Please design the piece that brings air from a bought quick-coupling plug into the end of a blow pipe.

The pipe's end face is the datum. The pipe is 30 mm outside, tapped M22 x 1.5 with full thread to 19 mm deep. At its mouth is a seat 22.8 mm across and 5 mm deep for a 19 x 2 O-ring. The coupling plug has a G3/8 stud 10 mm long and seals on a copper ring, 21 mm outside and 1.5 mm thick. That ring's seat may lie at most 39 mm from the datum, because a door closes over the hose. The plug's tip is 25.5 mm beyond the seat.

The airway needs 75 mm² or more. Air is at 7 bar, tested at 10.5. The coupling plug is tightened to 40 Nm, which must not pass into the pipe's thread. A tug on the hose puts 200 N sideways on the plug's tip. Quantity: 300 a year.

Two threads on one axis and a grip for a spanner suggest hexagon bar: 32 mm across flats, free-cutting steel, sawn, turned from both ends and plated. The 10 mm of hexagon left standing takes the 40 Nm, and its face covers the pipe's 30 mm end.

The G3/8 port stays outside the pipe. Sunk into the O-ring's neck it would leave a wall of only 1.5 mm. Threaded 17 mm deep and drilled to 21 mm for the tap's lead, it ends 7 mm above the shoulder, in a body 28 mm tall. That is well inside the 39 mm. The 28 mm round nose gives the copper ring a flat seat.

A 12 mm airway has 113 mm² and leaves 3.8 mm of wall in the neck. There the tug gives 200 × 56.5 / 635 = 18 N/mm². The neck, 19.6 x 3 mm, serves as thread relief and squeezes the O-ring by a fifth.

The model, in CadQuery:

```python
"""Inlet fitting. Shoulder on z = 0, stud toward -Z, port on top."""

from math import cos, radians, tan
import cadquery as cq

G38_D = 16.66
G38_CORE = 15.3
M22_D = 22
DRILL_ANGLE = 118
EDGE = 0.5
STUD_L, STUD_LEAD = 18, 1.5
NECK_D, NECK_W = 19.6, 3
FITTING_AF = 32
FITTING_HEX = 10
FITTING_L = 28
FITTING_NOSE_D = 28
FITTING_CHAMFER = 1
FITTING_THREAD, FITTING_DEPTH = 17, 21  # 13.5 of full thread, and the tap's lead
AIRWAY_D = 12


def point_length(d, angle=DRILL_ANGLE):
    """Height of a cone of diameter d, such as a drill's point."""
    return d / 2 / tan(radians(angle / 2))


def across_corners(af):
    return af / cos(radians(30))


def hex_chamfer(af):
    """Small diameter, large diameter and length of the 30 degree chamfer on a hexagon."""
    small, large = af - EDGE, across_corners(af) + EDGE
    return small, large, point_length(large - small, 120)


def turned(outline):
    """A solid of revolution about Z, from (diameter, z) corners."""
    return (
        cq.Workplane("XZ")
        .polyline([(d / 2, z) for d, z in outline])
        .close()
        .revolve(360, (0, 0), (0, 1))
    )


def hexagon(af, start, end):
    """A hexagon along Z, chamfered at both ends, with two corners on X."""
    small, large, run = hex_chamfer(af)
    envelope = turned([(0, start), (small, start), (large, start + run), (large, end - run), (small, end), (0, end)])
    return (
        cq.Workplane("XY")
        .workplane(offset=start)
        .polygon(6, across_corners(af))
        .extrude(end - start)
        .intersect(envelope)
    )


def stud():
    """The M22 stud with its neck, from z = 0 toward -Z."""
    return (
        cq.Workplane("XY")
        .circle(NECK_D / 2)
        .extrude(-NECK_W)
        .faces("<Z")
        .workplane()
        .circle(M22_D / 2)
        .extrude(STUD_L - NECK_W)
        .faces("<Z")
        .edges()
        .chamfer(STUD_LEAD)
    )


nose = (
    cq.Workplane("XY")
    .circle(FITTING_NOSE_D / 2)
    .extrude(FITTING_L)
    .faces(">Z")
    .edges()
    .chamfer(FITTING_CHAMFER)
)

fitting = (
    hexagon(FITTING_AF, 0, FITTING_HEX)
    .union(stud())
    .union(nose)
    .faces(">Z")
    .workplane()
    .cboreHole(AIRWAY_D, G38_D, FITTING_THREAD)
    .faces(">Z")
    .workplane()
    .hole(G38_CORE, FITTING_DEPTH)
)

result = fitting
```
